This piece holds a robot's head together and joins it to the neck.

- Datum: the neck face's centre; x across, y backward, z up.
- Neck: four M4 screws from below on an 80 mm circle, at 45 degrees to x. A 30 mm cable hole must stay open.
- Eight ribs of the face shell surround the foot on a 103.6 mm circle, up to z = 8.
- Crown: four screws from below at (±104, ±50), bearing face at z = 209.5.
- Camera: two screws at (0, −126) and (−12, −126), z = 148.
- Pointer servo: screws at (38.5, −117.5) and (50.5, −130), z = 150.
- Pointer pivot: a 4 mm stub along x at y = −140, z = 154, ending near x = 10. It is dropped in from above.
- Display bracket: two screws at (±36, 124), z = 137.
- The shell's inside radius is about 155 mm at z = 135.
- Load: the 6.8 kg robot is lifted by its head, 200 N with a jerk.
- 3,000 a year.

So many seats at different heights suit one moulding, and ABS is stiff enough here. The shape is a bucket with a deck round its mouth. The bucket brings the load down to the neck in a closed wall of 2.5 mm, and leaves the middle free for cables. Its 3 degrees of draft let the deep core come out.

The deck is 2.5 mm thick, with ribs 10 mm deep beneath it, and deeper ones to the crown's posts. It stays within a radius of 149 mm, so it clears the shell.

A lift by the crown sets the size of those deeper ribs. The two posts on each side then pull up with 100 N, 46 mm outside the bucket, which makes 4600 N mm. The deck with only its 10 mm rib there would have a section modulus of about 80 mm³ at the rib's lower edge: 4600 / 80 = 58 MPa, and ABS yields at about 40 MPa. So a rib 20 mm deep, and 1.8 mm thick at the deck, runs straight out from the bucket to each post. It ends at the edge of the post's core, which stays open for the screw. Each of these ribs takes 50 N at 57 mm from the bucket, or 2850 N mm. With the deck above it, it has a section modulus of about 180 mm³ at its lower edge: 2850 / 180 = 16 MPa.

The neck screws carry 200 / 4 = 50 N each. Their heat-set inserts go in from above, over a 3 mm floor, so the screws pull them against that floor and not out of it.

The crown's posts are 72.5 mm tall and cored from below, which keeps their walls thin and lets the screws in. The pivot's saddle is a 4.2 mm slot, open at the top.

CAD program (CadQuery, mm):

```python
"""Head carrier. A bucket that stands on the neck, with a deck for camera, pointer and display, and posts for the crown.

Heights are measured from the floor under the robot: the neck face, z = 0 in the brief, lies at z = 323.5 here.
"""

import math
import cadquery as cq

WALL = 2.5
DRAFT = 1
PLAY = 0.2
BOSS = 6.5
PILOT = 2.3
CLEAR = 3.4
SMALL_BOSS, SMALL_PILOT = 5, 1.7  # for 2.2 thread-forming screws
HEAD_LOW = 321
BAND_LOW = 471
BAND_TOP = 488
BAND_Z = (BAND_LOW + BAND_TOP) / 2
NECK_PCD, NECK_HOLE = 80, 30
CARRIER_LOW, CARRIER_Z, BUCKET_D = HEAD_LOW + WALL, 458, 97
CARRIER_TOP = CARRIER_Z + WALL
CROWN_POSTS, CROWN_POST_Z = ((104, 50), (104, -50)), 533
BRACKET_W = 96
BRACKET_SCREW = (36, 124)
CAMERA_SCREWS = ((0, -126), (-12, -126))
POINTER_X = 19
POINTER_Y = -140
POINTER_Z = 477.5
CRADLE_D, STUB_D, SERVO_X, SERVO = 10, 4, 30, (17, 23.5, 8)
SERVO_SCREWS = ((38.5, -117.5), (50.5, -130))
SIDES = (1, -1)


def pair(*places):
    """The places, and their mirror images on the right side."""
    return [(s * x, y) for s in SIDES for x, y in places]


def round_about(r, angles):
    """Places on a circle, by their angle from straight ahead."""
    return [(r * math.sin(math.radians(a)), -r * math.cos(math.radians(a))) for a in angles]


def lean(height, angle=DRAFT):
    return abs(height) * math.tan(math.radians(angle))


def rods(places, z0, z1, d):
    return cq.Workplane(origin=(0, 0, min(z0, z1))).pushPoints(places).circle(d / 2).extrude(abs(z1 - z0))


def posts(places, root, tip, d, draft=DRAFT):
    """Drafted bosses, or cored pockets; d is at the tip."""
    cone = cq.Solid.makeCone(
        d / 2 + lean(tip - root, draft), d / 2, abs(tip - root),
        dir=cq.Vector(0, 0, 1 if tip > root else -1),
    )
    return (
        cq.Workplane(origin=(0, 0, root))
        .pushPoints(places)
        .eachpoint(lambda loc: cone.moved(loc), True)
    )


def patch(x0, x1, y0, y1, z=0):
    return (
        cq.Workplane(origin=(0, 0, z))
        .center((x0 + x1) / 2, (y0 + y1) / 2)
        .rect(abs(x1 - x0), abs(y1 - y0))
    )


def block(x0, x1, y0, y1, root, tip):
    """A drafted rib or pad, at its full size at the root."""
    body = patch(x0, x1, y0, y1).extrude(abs(tip - root), taper=DRAFT)
    return (body if tip > root else body.mirror("XY")).translate((0, 0, root))


NECK_SCREWS = round_about(NECK_PCD / 2, (45, 135, 225, 315))
CAMERA_FOOT = BAND_Z - 8
SERVO_FOOT = POINTER_Z - SERVO[2] / 2

crown_posts, bracket = pair(*CROWN_POSTS), pair(BRACKET_SCREW)
pivot_x = POINTER_X - CRADLE_D / 2 - 0.3
rib_low = CARRIER_Z - 20  # lower edge of the ribs that carry a lift by the crown

deck = (
    patch(-116, 116, -67, 67, CARRIER_Z).extrude(WALL).edges("|Z").fillet(16)
    .union(patch(-22, 58, -147, 0, CARRIER_Z).extrude(WALL).edges("|Z").fillet(8))
    .union(patch(-BRACKET_W / 2, BRACKET_W / 2, 0, 136, CARRIER_Z).extrude(WALL).edges("|Z").fillet(8))
    .intersect(cq.Workplane(origin=(0, 0, CARRIER_Z)).circle(149).extrude(WALL))
)

carrier = (
    deck
    .union(posts([(0, 0)], CARRIER_Z, CARRIER_LOW, BUCKET_D + 2 * WALL, draft=3))
    .union(block(-0.9, 0.9, -140, 130, CARRIER_Z, CARRIER_Z - 10))
    .union(block(-112, 112, -0.9, 0.9, CARRIER_Z, CARRIER_Z - 10))
)
for x, y in crown_posts:
    rib = block(BUCKET_D / 2, math.hypot(x, y), -0.9, 0.9, CARRIER_Z, rib_low)  # from the bucket to each crown post
    carrier = carrier.union(rib.rotate((0, 0, 0), (0, 0, 1), math.degrees(math.atan2(y, x))))

carrier = (
    carrier
    .cut(posts([(0, 0)], CARRIER_TOP, CARRIER_LOW + WALL, BUCKET_D + 0.3, draft=3))
    .union(posts(NECK_SCREWS, CARRIER_LOW + WALL, CARRIER_LOW + 9, 9.5))
    .cut(rods(NECK_SCREWS, CARRIER_LOW + 3, CARRIER_LOW + 9, 5))  # heat-set inserts M4
    .cut(rods(NECK_SCREWS, CARRIER_LOW, CARRIER_LOW + 3, 4.3))
    .cut(rods([(0, 0)], CARRIER_LOW, CARRIER_LOW + WALL, NECK_HOLE))
    .union(posts(crown_posts, CARRIER_TOP, CROWN_POST_Z, 11.5))
    .cut(posts(crown_posts, rib_low, CROWN_POST_Z - WALL, 7.5))  # the cores also end the ribs, so that the screws get in
    .cut(rods(crown_posts, CROWN_POST_Z - WALL, CROWN_POST_Z, CLEAR))
    .union(posts(bracket, CARRIER_Z, CARRIER_Z - 7, BOSS))
    .cut(rods(bracket, CARRIER_Z - 7, CARRIER_TOP, PILOT))
)
for places, top in ((CAMERA_SCREWS, CAMERA_FOOT), (SERVO_SCREWS, SERVO_FOOT)):
    carrier = (
        carrier
        .union(posts(places, CARRIER_TOP, top, SMALL_BOSS))
        .cut(rods(places, CARRIER_TOP, top, SMALL_PILOT))
    )

pivot_slot = (
    cq.Workplane("YZ", origin=(pivot_x - 4, 0, 0))
    .center(POINTER_Y, POINTER_Z + 3)
    .slot2D(6 + STUB_D + PLAY, STUB_D + PLAY, 90)
    .extrude(5)
)
carrier = (
    carrier
    .union(block(SERVO_X + 2, SERVO_X + 4, POINTER_Y - 2, POINTER_Y + 14, CARRIER_TOP, SERVO_FOOT))
    .union(block(pivot_x - 3, pivot_x, POINTER_Y - 5.5, POINTER_Y + 5.5, CARRIER_TOP, POINTER_Z + 2.5))
    .cut(pivot_slot)
)

result = carrier
```
